A position switch on our gantry reads steel cams across a 1.5 mm gap, and somebody has to set that gap on site. Your part goes between switch and carriage and makes this possible.

Measure from the switch's centre: x points away from the cams, z along them. The switch has a flat foot, 62 mm in x by 118 mm in z, with two M6 clearance holes at x = -22, z = 51 and at x = 22, z = -51.

The carriage offers two M6 threads at z = -74 and 71. In one mounting place they lie at x = -16 when the gap is right, in the other at x = -6. The same part must suit both. All screws are reached from the switch's side, and the switch stays fitted while the gap is set. It weighs 0.7 kg. 240 a year.

Two slots across the plate do the adjusting. Each is 6.6 mm wide, and its screw can stand anywhere from x = -19 to x = 4, which covers both mounting places. In the second place this gives 13 mm away from the cams and 10 mm toward them. In the first the switch can be moved 3 mm away from the cams, and toward them by more than the whole gap. Slots that ended at x = -16, where the first place's screws stand, would let it move only toward the cams: a gap that comes out too small could be opened by no more than the screws' 0.3 mm of play.

The plate runs from z = -85 to 81, beyond the switch's foot at ±59 mm. The slot screws' heads therefore stay free while the switch is on.

For the switch there are two M6 threads right through. At 12 mm, the plate gives them twice their diameter in aluminium, and it is stiff enough that tightening won't tilt a 0.7 kg switch. It is milled from 6061-T6 plate and anodised.

The part in CadQuery (millimetres):

```python
"""Switch plate."""

import cadquery as cq

CLEARANCE = {3: 3.4, 4: 4.5, 5: 5.5, 6: 6.6, 8: 9, 10: 11, 12: 13.5, 20: 22}


def both(a):
    return (-a, a)


SWITCH_PLATE = (both(37), (-85, 81))
SWITCH_PLATE_T = 12
SWITCH_SLOT = 20
SWITCH_BACK = 3  # the slots run on by so much behind the first place's screws, so that a gap that is too small can be opened
SWITCH_PLATE_SCREWS = [(-16, z) for z in (-74, 71)]
SWITCH_THREADS = [(-22, 51), (22, -51)]

(x0, x1), (z0, z1) = SWITCH_PLATE
slot_width = CLEARANCE[6]
slot_length = SWITCH_BACK + SWITCH_SLOT + slot_width
slot_shift = (SWITCH_SLOT - SWITCH_BACK) / 2

result = (
    cq.Workplane("XZ")
    .center((x0 + x1) / 2, (z0 + z1) / 2)
    .rect(x1 - x0, z1 - z0)
    .extrude(SWITCH_PLATE_T)
    .edges("|Y")
    .fillet(2)
)

slots = (
    cq.Workplane("XZ")
    .pushPoints([(x + slot_shift, z) for x, z in SWITCH_PLATE_SCREWS])
    .slot2D(slot_length, slot_width)
    .extrude(SWITCH_PLATE_T)
)
threads = cq.Workplane("XZ").pushPoints(SWITCH_THREADS).circle(6 / 2).extrude(SWITCH_PLATE_T)

result = result.cut(slots).cut(threads)
```
